A U-shaped saddle is joined to the end of a square beam and overhangs it. Its floor is too weak alone, so a pair of identical parts, side by side, must carry it from inside the beam.

Datum: the middle of the saddle's floor, level with the beam's underside; the beam lies to one side.

- Saddle: 84.05 mm wide outside, 158.75 mm long (across the beam), underside 9.5 mm below the datum, lower corners of 19.5 mm radius.
- The beam starts at 42 mm. It is 50.8 mm wide inside, with its inner floor 6.35 mm up and 3.15 mm inner corner radii. Its underside is open for the first 15 mm, and its end is cut away above 42.5 mm.
- A sleeve inside the beam starts at 95 mm.
- The truck's bed is 23 mm below the datum.
- The pair helps the floor to carry 1.48 kN·m in an emergency stop.
- Both are fixed for life, in rain and salt.
- 16,000 a year.

The load has to pass from under the saddle, round its lower corner, into the beam's side walls. One flat profile does that, laser cut from 22.2 mm S355 plate and welded in. Two of them nearly fill the beam's 50.8 mm, each against its own side wall.

The toe lies under the saddle's floor and ends 20 mm past its middle. It is 11.5 mm deep, which leaves 2 mm above the bed. Together with the 9.5 mm floor, the two toes bring the stress at the saddle's bend to about 340 MPa against a yield of 345 in plate this thick. The toe tapers to 6 mm at its tip.

The cradle follows the saddle's outside radius, so the plates meet without a gap to fill. Inside the beam the tail is 40 mm long and 28 mm high. It starts 9.5 mm up, clear of the tube's inner corner radius, and stops 5 mm below the cut-away, which leaves a ledge for the weld. The heel is rounded to 10 mm.

The part in OpenSCAD (millimetres):

```openscad
// Saddle gusset. Lying flat: the origin is the middle of the saddle's floor, and the beam lies toward -x.

$fn = 96;

INCH = 25.4;
TUBE = 2.5 * INCH;
TUBE_R = 9.5;
PLATE = 3 / 8 * INCH;
BEND_R = 10;
CHEEK_H = 42.5;
SADDLE_IN = TUBE + 1.5;  // room for the tube's tolerance, the bends and two coats
SADDLE_W = SADDLE_IN + 2 * PLATE;
CUTOUT_L = 15;
GUSSET_T = 0.875 * INCH;
GUSSET_TAIL = 40;
GUSSET_TOP = CHEEK_H - 5;
TOE_X = 20;
TOE_DEPTH = 21;
TOE_TIP = 6;
TOE_TAPER = 10;
HEEL_R = 10;  // the heel stands out a little under the beam
ANKLE_R = 3;

cheek = -SADDLE_W / 2;
ankle = cheek - CUTOUT_L;
tail = cheek - GUSSET_TAIL;
heel_turn = atan2(TOE_DEPTH, CUTOUT_L);  // from the slope of the heel to the flat of the toe

// points of an arc about c, from angle a0 to a1
function arc(c, r, a0, a1) =
    let (n = ceil(abs(a1 - a0) / 360 * $fn))
    [for (i = [0:n]) let (a = a0 + (a1 - a0) * i / n) c + r * [cos(a), sin(a)]];

module gusset() {
    polygon([
        [TOE_X, GUSSET_TOP],
        [tail, GUSSET_TOP],
        [tail, TUBE_R],
        each arc([ankle - ANKLE_R, TUBE_R - ANKLE_R], ANKLE_R, 90, 0),
        [ankle, 0],
        each arc([cheek + HEEL_R * tan(heel_turn / 2), HEEL_R - TOE_DEPTH], HEEL_R, 270 - heel_turn, 270),
        [TOE_X - TOE_TAPER, -TOE_DEPTH],
        [TOE_X, -PLATE - TOE_TIP]
    ]);
}

// the saddle's cradle
module cradle() {
    r = BEND_R + PLATE;
    offset(r = r) offset(delta = -r)
        translate([-SADDLE_W / 2, -PLATE]) square([SADDLE_W, 2 * CHEEK_H]);
}

linear_extrude(height = GUSSET_T, center = true)
    difference() {
        gusset();
        cradle();
    }
```
